Solvent vapour in a pump module's wet bay must be kept from the air valves and electronics beside it by an upright wall, 60 a year. From the module's front face and the floor, it spans 2 to 760 mm back and reaches the deck's underside at 803 mm, where front and back fold in with a 2 mm inside radius; it seals to a dry floor 104 mm up and to a sump whose underside falls from 116 to 102 mm, and must not show below the skirts' arches at 101 mm. On the wet side it also carries a pump tray at 145 mm, a valve shelf at 572 mm and, with no other support, a filter bracket at 551 mm; on the dry side it carries the air valves' plate on two bosses and two pegs. It bears 250 Pa of suction, and passes (back/up) sealing grommets for 28 mm holes at 296/548, 540/750, 698/310 and 172/690, 8 mm rods at 566/762 and 720/310, a 20 mm air coupling at 110/280 and an M16 stud at 110/600.

The wall has to be vapour-tight and to carry parts on both sides. One flat sheet of 2 mm 304, laser cut to 758 × 702 mm, does both, and floors, tray, shelf, bracket, bosses and pegs weld straight to it. Full suction would load it with 250 Pa × 0.53 m² = 133 N, and the tray and shelf brace it.

The lower edge is at 101 mm, level with the arches. That is 1 mm below the sump's lowest point and 3 mm below the dry floor, so both can be welded along their whole length. The upper corners have a radius of 2.2 mm to clear the folds of front and back.

All openings are cut with the outline:

- 28 mm for the grommets, which seal round each hose and cable
- 8.2 mm for the rods and 20.2 mm for the air coupling, all welded in
- 16.5 mm for the M16 stud

The narrowest web, between a grommet and a rod, is 3.9 mm.

CAD program (CadQuery, mm):

```python
"""Partition, drawn lying flat: x runs back from the module's front face, y up from the floor."""

import cadquery as cq

MODULE_D = 762
DECK_Z = 805
ARCH_Z = 101
SHEET = 2
GROMMETS, GROMMET_HOLE = {"pump air": (296, 548), "pilots": (540, 750), "sensors": (698, 310), "interlock": (172, 690)}, 28
SPENT_AIR_AT = (110, 280)
SPENT_AIR_D = 20
SUCTION_SWITCH_AT = (110, 600)
LACING_RODS = [(566, 762), (720, 310)]
LACING_D = 8
SOCKET_HOLE = 16.5

top, back = DECK_Z - SHEET, MODULE_D - SHEET

result = (
    cq.Workplane("XY")
    .box(back - SHEET, top - ARCH_Z, SHEET, centered=False)
    .translate((SHEET, ARCH_Z, 0))
    .edges("|Z").edges(">Y").fillet(2.2)
    .faces(">Z").workplane(origin=(0, 0, 0))
    .pushPoints(list(GROMMETS.values())).hole(GROMMET_HOLE)
    .pushPoints(LACING_RODS).hole(LACING_D + 0.2)
    .pushPoints([SPENT_AIR_AT]).hole(SPENT_AIR_D + 0.2)
    .pushPoints([SUCTION_SWITCH_AT]).hole(SOCKET_HOLE)
)
```
